In a glue robot, a sliding table runs above a fixed drip cover while its guides run beneath. This part joins them round the cover's sides.

Datum: centre of the four guide blocks, on their top faces; x across, y along travel.

- Blocks at x ±35, y ±26, each with M3 holes 25 x 20 apart.
- Cover: skirts from x ±68 to ±69.5, lower edge at z 4; ceiling at z 14.5. At full travel its end wall is 77 from the datum, and the fixing block inside that wall 68; the block runs from x -50 to 50, up to z 12. Deck at z -4.
- Table underside at z 19: M5 screws at x ±78, y ±52; 5 mm dowels at x ±78, y 0.
- Belt clamp: 35 long, from x -18.4 to 0, top at z 7; two M3 screws at x -14.35, y ±4.5.
- Belt tensioner: fixed, and the part runs 20 over it at the -y end of travel; x ±12, top at z 2.6, its pin up to z 4.9.
- Sensor flag under the part: M3 at x -64.2, y -19 and -29.
- Rubber stops, 20 mm across, meet end faces at y ±48, x ±35, from z 0 to 12.
- Load 125 N, possibly all on one side; 48 N belt pull.
- 300 a year.

Nothing may pass through the cover, so the part must duck under both skirts and rise again outside. I mill it from one piece of 6061-T6; bolted-on walls would add joints between guides and table.

The body is 13 mm thick, which leaves 1.5 mm under the cover's ceiling. Its sides stop at x ±67, 1 mm inside the skirts. From there a 3 mm neck runs out at each side, with 1 mm above it to the skirt and 4 mm below to the deck.

The neck is the weakest section. With 125 N on one wall, 11 mm from the neck's root, bending is 125 x 11/(96 x 3²/6) = 9.5 MPa, so 3 mm is enough.

The outer walls are 10 mm thick for M5 threads and dowels, and 144 mm long to reach the table's screws. The body between them is only 96 mm long, to meet the stops. A tunnel 7 mm deep, from x -19.5 to 13, takes the belt clamp and passes over the tensioner, with 1 mm at its side and 2.1 mm above its pin. Block screws are counterbored, because the cover is so close.

The part in CadQuery (millimetres):

```python
"""Saddle. Here x is the brief's y, y is the brief's -x, and the blocks' top faces lie at z = 16."""

import math
import cadquery as cq

SKIN = 1
CLEAR = {3: 3.4, 4: 4.5, 5: 5.5, 6: 6.6, 8: 9, 10: 11}  # clearance holes, ISO 273
SINK = {3: 6.5, 4: 8, 5: 9.5, 8: 14}  # counterbores for ISO 4762 heads
DOWEL = 5
DOWEL_DEEP = 10
LEAD_IN = 0.5
DECK_Z = 148
BED_T = 10
BED_TOP = DECK_Z - SKIN
BED_Z = BED_TOP - BED_T
SEAT = 1
BLOCK_H = 16
BLOCK_HOLES = (20, 25)
BLOCK_U = 26
BELT_PITCH = 3
BELT_BACK = 0.8
TEETH = 20
PITCH_R = TEETH * BELT_PITCH / (2 * math.pi)
CHANNEL_V = (-13, 19.5)
CARRIAGE_U, CARRIAGE_T, TUNNEL_W = 48, 13, 23
CARRIAGE_W = BLOCK_H + CARRIAGE_T
CLAMP_T = 8
CLAMP_SCREW_U = 4.5
CLAMP_V = round(PITCH_R + BELT_BACK, 2)
FLAG_U = -24
FLAG_PITCH = 10
FLAG_HOLE_V = 5.7
RAILS = (-35, 35)
SENSOR_V = 58.5
TABLE_Z = 171
SADDLE_WALL_U, SADDLE_V, SADDLE_WALL_V, SADDLE_NECK = 72, 67, (73, 83), 3
TABLE_SCREWS = [(x, y) for x in (-78, 78) for y in (-52, 52)]
TABLE_DOWELS = [(-78, 0), (78, 0)]  # they stand in the saddle and locate the table


def both(size):
    return -size, size


def around(middle, size):
    return middle - size / 2, middle + size / 2


def block_holes(middle=(0, 0)):
    return [(u, v) for u in around(middle[0], BLOCK_HOLES[0]) for v in around(middle[1], BLOCK_HOLES[1])]


BLOCK_SCREWS = [hole for u in both(BLOCK_U) for v in RAILS for hole in block_holes((u, v))]
CLAMP_SCREWS = [(u, CLAMP_V + CLAMP_T / 2) for u in both(CLAMP_SCREW_U)]
FLAG_SCREWS = [(u, SENSOR_V + FLAG_HOLE_V) for u in around(FLAG_U, FLAG_PITCH)]

SADDLE_TOP = TABLE_Z - (BED_Z - SEAT)
SADDLE_SCREWS, SADDLE_DOWELS = ([(y, -x) for x, y in spots] for spots in (TABLE_SCREWS, TABLE_DOWELS))

# a neck passes under each skirt of the cover, and a wall rises outside it
wall_in, wall_out = SADDLE_WALL_V
neck_top = BLOCK_H + SADDLE_NECK
saddle = (
    cq.Workplane("YZ")
    .polyline([
        (-wall_out, BLOCK_H),
        (wall_out, BLOCK_H),
        (wall_out, SADDLE_TOP),
        (wall_in, SADDLE_TOP),
        (wall_in, neck_top),
        (SADDLE_V, neck_top),
        (SADDLE_V, CARRIAGE_W),
        (-SADDLE_V, CARRIAGE_W),
        (-SADDLE_V, neck_top),
        (-wall_in, neck_top),
        (-wall_in, SADDLE_TOP),
        (-wall_out, SADDLE_TOP),
    ])
    .close()
    .extrude(SADDLE_WALL_U, both=True)
)

# between the walls it is shorter, and stops 29 from the cover's ends: no fingertip under a skirt is caught there. The fixing blocks, 20 away, lie 18 further in
pockets = (
    cq.Workplane("XY", origin=(0, 0, BLOCK_H))
    .pushPoints([(u, 0) for u in both(1.5 * CARRIAGE_U)])
    .rect(CARRIAGE_U, 2 * wall_in)
    .extrude(CARRIAGE_T)
    .edges("|Z")
    .fillet(6.5)
)
saddle = saddle.cut(pockets)

# The tunnel over the belt
tunnel = cq.Workplane("XY", origin=(-CARRIAGE_U, CHANNEL_V[0], BLOCK_H)).box(
    2 * CARRIAGE_U, CHANNEL_V[1] - CHANNEL_V[0], TUNNEL_W - BLOCK_H, centered=False
)
saddle = saddle.cut(tunnel)

# The holes for blocks, clamp and flag
deck = cq.Workplane("XY", origin=(0, 0, CARRIAGE_W))
saddle = saddle.copyWorkplane(deck).pushPoints(BLOCK_SCREWS).cboreHole(CLEAR[3], SINK[3], 4.5)
saddle = saddle.copyWorkplane(deck).pushPoints(CLAMP_SCREWS).cboreHole(CLEAR[3], SINK[3], 3.3)
saddle = saddle.copyWorkplane(deck).pushPoints(FLAG_SCREWS).hole(3)

# The table's screws, and its dowels in reamed holes with a lead-in
top = cq.Workplane("XY", origin=(0, 0, SADDLE_TOP))
saddle = saddle.copyWorkplane(top).pushPoints(SADDLE_SCREWS).hole(5, 15)
saddle = (
    saddle.copyWorkplane(top)
    .pushPoints(SADDLE_DOWELS)
    .cskHole(DOWEL, DOWEL + 2 * LEAD_IN, 90, DOWEL_DEEP + 3)
)

result = saddle
```
